An aluminium piston slides 150 mm in an anodised aluminium tube at up to 250 mm/s. This part keeps metal off metal.

- Piston seat: 46 mm across and 15 mm long, closed in by a flange behind and a 49 mm magnet ring in front. The piston's body is also 49 mm.
- Tube: bored to 50 H8 from both ends, so there may be a slight step midway. A 10 mm breather hole lies in the ring's path.
- Side load is about 100 N.
- Air must pass from one side of the piston to the other.
- The ring must not bind at 40 °C, yet should let the piston wander as little as that allows.
- It slides on from the seat's open end before the flange is fitted.
- 360 are needed each year.

Acetal slides on anodised aluminium with little grease and turns cleanly from tube. The ring fills the seat: 46.02 mm bore and 14.8 mm long, with 0.2 mm left endways. At that length it bridges the 10 mm breather hole.

Outside it is 49.82 mm, 0.18 mm under the bore. With 0.02 mm on the seat, the piston can wander 0.2 mm in all, and its 49 mm body never reaches the tube. The 0.18 mm also covers the step between the two borings.

A slit 3.2 mm wide does two jobs. Warming by 20 °C lengthens the ring's circumference by about 0.3 mm, which the slit takes up. It also lets air past the piston. The slit itself is 3.2 × 1.9 = 6 mm², but the 49 mm magnet ring leaves only the outer 0.41 mm of its depth open, so the path narrows there to 3.2 × 0.41 = 1.3 mm². Air also passes through the thin gap round the ring, which is 0.09 mm × 157 mm = 14 mm² in all. Pressure from 100 N is only about 0.1 MPa, so the 1.9 mm wall is ample.

The part in OpenSCAD (millimetres):

```openscad
// Wear ring. The slit lets it grow when warm, and lets air past the piston.

$fn = 192;

TUBE_BORE = 50;
GUIDE_PLAY = 0.18;
RING_SEAT_D = 46;
RING_L = 15;
RING_SLIT = 3.2;

eps = 0.1;

module ring(outside, bore, length, edge = 0.3) {
    ro = outside / 2;
    ri = bore / 2;
    rotate_extrude()
        polygon([
            [ri + edge, 0],
            [ro - edge, 0],
            [ro, edge],
            [ro, length - edge],
            [ro - edge, length],
            [ri + edge, length],
            [ri, length - edge],
            [ri, edge]
        ]);
}

difference() {
    ring(TUBE_BORE - GUIDE_PLAY, RING_SEAT_D + 0.02, RING_L - 0.2);
    translate([0, -RING_SLIT / 2, -eps])
        cube([TUBE_BORE, RING_SLIT, RING_L + eps]);
}
```
